A suspension arm on our tracked robot swings on a pin, and this part holds that pin out from the side frame.

Take the frame's outer face as zero. The frame is 10 mm steel plate with an 18.4 mm hole at the pivot. The arm's middle plane lies at 75 mm, and the arm is 48 mm wide over its bush flanges. It needs 0.2 mm of end play on each side.

The pin is a stainless shoulder screw, ISO 7379, 20 x 60, with an M16 thread 22 long. Its head retains the arm.

With a whole laden side on one wheel, the pin pushes sideways with 3,000 N at the arm's middle plane. The nearest neighbouring pivot is 44 mm away, centre to centre. Mud and water get everywhere. Six per vehicle, 1,200 a year.

The part is a cantilever with a threaded end, so I turn it from S355 bar, which also welds to the frame.

Its length follows from the arm: 75 - 24 - 0.2 = 50.8 mm from the frame. An 18 mm spigot centres it in the plate. At 8 mm long it stops 2 mm short of the back face, which leaves room for a plug weld.

The pin's shoulder is 60 long and the arm with its play takes 48.4. The remaining 11.6 mm sit in a 20 mm pilot bore, so the shoulder takes the side load and not the thread. The M16 below it is threaded 25 deep, 3 more than the screw.

At 30 mm diameter the wall round the pilot is 5 mm, and 14 mm stay free to the next post. At the frame, 3,000 N x 75 mm = 225 N m gives 85 MPa. The drilled hole ends more than 5 mm above that face, so the section there is solid.

The plug weld can't carry that moment: the 18 mm spigot alone would see 393 MPa, more than S355 yields at. So a 7 mm fillet weld runs all round the post's foot. Its throat is 4.95 mm, and 225 N m / (pi x 15² x 4.95 mm³) gives about 64 MPa. Two such fillets just fill the 14 mm to the next post.

CAD program (CadQuery, mm):

```python
"""Pivot post."""

import math
import cadquery as cq

HULL_X = 300
PITCH = {3: 0.5, 4: 0.7, 6: 1, 8: 1.25, 10: 1.5, 12: 1.75, 16: 2}
TRACK_X = 385
FRAME_T = 10
FRAME_X = HULL_X + FRAME_T
BOSS_W = 45
BUSH = (20, 23, 16.5, 30, 1.5)  # bore, outside, length, flange, its thickness
END_PLAY = 0.2
PIVOT_PIN = dict(d=BUSH[0], length=60, m=16, thread=22, head=(30, 14), key=10)  # ISO 7379
POST_D = 30
SPIGOT_D = 18
SPIGOT_L = 8
THRUST = BOSS_W / 2 + BUSH[4] + END_PLAY
EDGE = 0.5


def tapped(m, depth):
    """A blind tapped hole, from z = 0 downward: the thread, three pitches of core hole and the drill's point."""
    r, floor = (m - PITCH[m]) / 2, -depth - 3 * PITCH[m]
    return (
        cq.Workplane("XZ")
        .polyline([(0, 0), (m / 2 + 0.5, 0), (m / 2, -0.5), (m / 2, -depth), (r, -depth), (r, floor), (0, floor - r * math.tan(math.radians(20)))])
        .close()
        .revolve(360, (0, 0, 0), (0, 1, 0))
    )


REACH = TRACK_X - FRAME_X  # from the side frame to the middle of the track
PIVOT_PILOT = PIVOT_PIN["length"] - 2 * THRUST
PIN_RUN_OUT = 3
pin = PIVOT_PIN
pilot = PIVOT_PILOT

top = REACH - THRUST
spigot = cq.Workplane("XY").circle(SPIGOT_D / 2).extrude(-SPIGOT_L).faces("<Z").edges().chamfer(EDGE)

result = (
    cq.Workplane("XY")
    .circle(POST_D / 2)
    .extrude(top)
    .faces("<Z or >Z")
    .edges()
    .chamfer(EDGE)
    .union(spigot)
    .faces(">Z")
    .workplane(origin=(0, 0, top))
    .cskHole(pin["d"], pin["d"] + 1, 90, depth=pilot)
    .cut(tapped(pin["m"], pin["thread"] + PIN_RUN_OUT).translate((0, 0, top - pilot)))
)
```
